This is the roof of a folding quadcopter's body, 20 mm above its circuit board; 2,000 a year. Positions in mm from the body's centre, y aft:

- pivot bushes, hexagon 7.48 across flats: (±31, -79), (±24, 74)
- latch screws, 2 mm: (±43.8, -92.5), (±48.4, -76.2), (±42.4, 71.2), (±36, 87)
- wall screws, 2 mm: x ±21.5, y ±22.5 and ±52.5
- standoffs, M2.5: (±22, -110), (±22, -66), (±10.5, 79)
- battery tray, M2.5: (±19.4, -31.5), (±19.4, 36.5)
- rubber dampers, 6.5 neck: (±18, -119), (±18, -43)
- lamp board's tab, 18 x 1.6: (0, 92.5)

A camera 23 wide over its bracket slides in from the front, back to y -103. An XT60 plug (16 x 8) must pass near (0, 72), and servo plugs (7.9 x 2.6) just ahead of the tab. For flight, the loose leads at the tail are tied down to the roof, clear of the propellers. Each latch pushes up with 41 N, 16 mm outboard of its pivot.

The roof has to lift off over plugged leads, so its openings matter as much as its strength. I rout it from 1.5 mm phenolic laminate in one set-up.

The nose is a fork, open at the front, 24.4 mm wide at its mouth and 30 mm further back. The XT60 gets an 11 x 17 mm hatch. The servo plugs get a slot 20 x 3.2 mm, and the lamp board's tab one of 1.8 mm.

Hexagonal holes, 7.4 mm across flats, grip the bushes by 0.08 mm and stop them turning. Four wings carry the latches, 21 mm wide with an ear at each side for the screws.

The wings are the weak spot. At the bush about 13 mm of width is left. Taking 41 N x 16 mm alone, it would see about 135 MPa, too much for this laminate. It depends on the floor sharing the load, and needs a test.

CAD program (CadQuery, mm):

```python
"""Upper plate."""

import cadquery as cq
from math import acos, cos, radians, sin, tan

PLATE = 1.5
BOARD = 1.6
M2_HOLE, M25_HOLE, M3_HOLE = 2.2, 2.7, 3.2
ROUTED = 1  # inside radius of the hexagons' corners; the narrowest slots, 1.8 wide, end in 0.9 and set the cutter
FRONT_PIVOT, REAR_PIVOT = (31, -79), (24, 74)
FRONT_OPEN, REAR_OPEN = 106, 68
BUSH_HOLE_AF = 7.4
LATCH_REACH = 16  # from the pivot
LATCH_POST, LATCH_BAR = 9.5, 7.5  # its screws, before and behind the tube
WALL_SCREW_X = 21.5
WALL_SCREWS_Y = (-52.5, -22.5, 22.5, 52.5)
STANDOFFS = [(22, -110), (22, -66), (10.5, 79)]
WAIST = 24.5
TAIL_X = 17.5
WING_HALF, WING_EAR, WING_TIP = 10.6, 11.9, 19.5
WING_SHIFT = -1  # the wing is centred on the latch, not on the tube
TAIL_Y = 115
TAIL_SLOT_L, LEAD_SLOT_Y, LAMP_Y = 20, 86.5, 92.5
TAB_SLOT = BOARD + 0.2
LEAD_SLOT = 3.2  # passes a servo plug
VENT_AF, VENT_PAIR = 10, (10, -76)  # hexagonal vents
HATCH, HATCH_CORNER, HATCH_Y = (11, 17), 1.5, 72  # passes the XT60
DAMPER_X, DAMPERS_Y = 18, (-119, -43)
DAMPER_HOLE = 6.5
TRAY_Y = 2.5  # the tray takes packs up to 72 long
TRAY_SCREW = (19.4, 34)  # beside the pack, not under it
SIDES = (1, -1)  # left, right


def both(points):
    """The points on the left, and their mirror images on the right."""
    return [(side * x, y) for x, y in points for side in SIDES]


def on_wing(pivot, angle, across, reach):
    """A point of a left wing: reach along the latched tube, across it toward the latch's mouth."""
    a = radians(angle)
    return (pivot[0] + reach * sin(a) - across * cos(a), pivot[1] + reach * cos(a) + across * sin(a))


WINGS = [(FRONT_PIVOT, FRONT_OPEN), (REAR_PIVOT, REAR_OPEN)]
PIVOTS = both([FRONT_PIVOT, REAR_PIVOT])
LATCH_POSTS = both([on_wing(*wing, -LATCH_POST, LATCH_REACH) for wing in WINGS])
LATCH_BARS = both([on_wing(*wing, LATCH_BAR, LATCH_REACH) for wing in WINGS])
WALL_SCREWS = both([(WALL_SCREW_X, y) for y in WALL_SCREWS_Y])
DAMPERS = both([(DAMPER_X, y) for y in DAMPERS_Y])
TRAY_SCREWS = both([(TRAY_SCREW[0], TRAY_Y + end * TRAY_SCREW[1]) for end in (-1, 1)])


def rounded(corners):
    """A closed outline through (x, y, radius) corners."""
    points, runs = [cq.Vector(x, y, 0) for x, y, _ in corners], []
    for k, (here, (_, _, radius)) in enumerate(zip(points, corners)):
        back, on = (points[k - 1] - here).normalized(), (points[(k + 1) % len(points)] - here).normalized()
        half = acos(back.dot(on)) / 2
        crest = here + (back + on).normalized() * (radius * (1 / sin(half) - 1))
        runs.append((here + back * (radius / tan(half)), crest, here + on * (radius / tan(half))))
    last = runs[-1][2]
    outline = cq.Workplane("XY").moveTo(last.x, last.y)
    for start, crest, end in runs:
        if (start - last).Length > 1e-6:
            outline = outline.lineTo(start.x, start.y)
        outline = outline.threePointArc((crest.x, crest.y), (end.x, end.y))
        last = end
    return outline.close()


def mirrored(left):
    """All corners, from those of the left half, nose to tail."""
    return left + [(-x, y, r) for x, y, r in reversed(left)]


def hexagon(across_flats, rotation=0):
    return (
        cq.Workplane("XY")
        .polygon(6, across_flats / cos(radians(30)))
        .extrude(PLATE)
        .edges("|Z")
        .fillet(ROUTED)  # the router's corner
        .rotate((0, 0, 0), (0, 0, 1), rotation)
    )


def wing(pivot, angle, front_root, aft_root, root_radius=1.2):
    """Corners of a wing, with an ear round each latch screw."""
    ear = [(WING_HALF, 10.5, 2), (WING_EAR, 13.5, 2), (WING_EAR, 17.4, 2), (WING_EAR - 2.2, WING_TIP, 2)]
    corners = [(-WING_HALF, front_root, root_radius), *[(-u, r, f) for u, r, f in ear], *reversed(ear), (WING_HALF, aft_root, root_radius)]
    return [(*on_wing(pivot, angle, u + WING_SHIFT, r), f) for u, r, f in corners]


fork = [(15, -101, 2), (15, -112, 1.2), (12.2, -114, 1.2), (12.2, -128.5, 1)]  # the camera hangs through it
nose = [(23.5, -128.5, 2), (27, -125.5, 2), (27.7, -122, 2), (30.5, -118, 3)]
outline = [*fork, *nose, *wing(*WINGS[0], 3.8, -2), (WAIST, -60, 2), (WAIST, 59, 4), *wing(*WINGS[1], 1, -2.9), (TAIL_X, TAIL_Y, 2.5)]
plate = rounded(mirrored(outline)).extrude(PLATE)

bush_hole, vent = hexagon(BUSH_HOLE_AF), hexagon(VENT_AF, 90)
for x, y in PIVOTS:
    plate = plate.cut(bush_hole.translate((x, y, 0)))
for x, y in [(0, -91.5), (0, -38), *both([VENT_PAIR])]:
    plate = plate.cut(vent.translate((x, y, 0)))

hatch = cq.Workplane("XY").center(0, HATCH_Y).rect(*HATCH).extrude(PLATE).edges("|Z").fillet(HATCH_CORNER)
plate = plate.cut(hatch)

for y, width in ((LEAD_SLOT_Y, LEAD_SLOT), (LAMP_Y, TAB_SLOT), (98, 2.5), (105.5, 4.5)):
    plate = plate.cut(cq.Workplane("XY").center(0, y).slot2D(TAIL_SLOT_L, width).extrude(PLATE))
tie_slots = cq.Workplane("XY").pushPoints(both([(14, 91), (14, 105)])).slot2D(10, TAB_SLOT, 90).extrude(PLATE)  # for cable ties
plate = plate.cut(tie_slots)

holes = [(M2_HOLE, LATCH_POSTS + LATCH_BARS + WALL_SCREWS), (M25_HOLE, TRAY_SCREWS + both(STANDOFFS + [(14, 64)])),
         (M3_HOLE, both([(17.5, -84.5)])), (DAMPER_HOLE, DAMPERS)]
for d, places in holes:
    plate = plate.cut(cq.Workplane("XY").pushPoints(places).circle(d / 2).extrude(PLATE))

result = plate
```
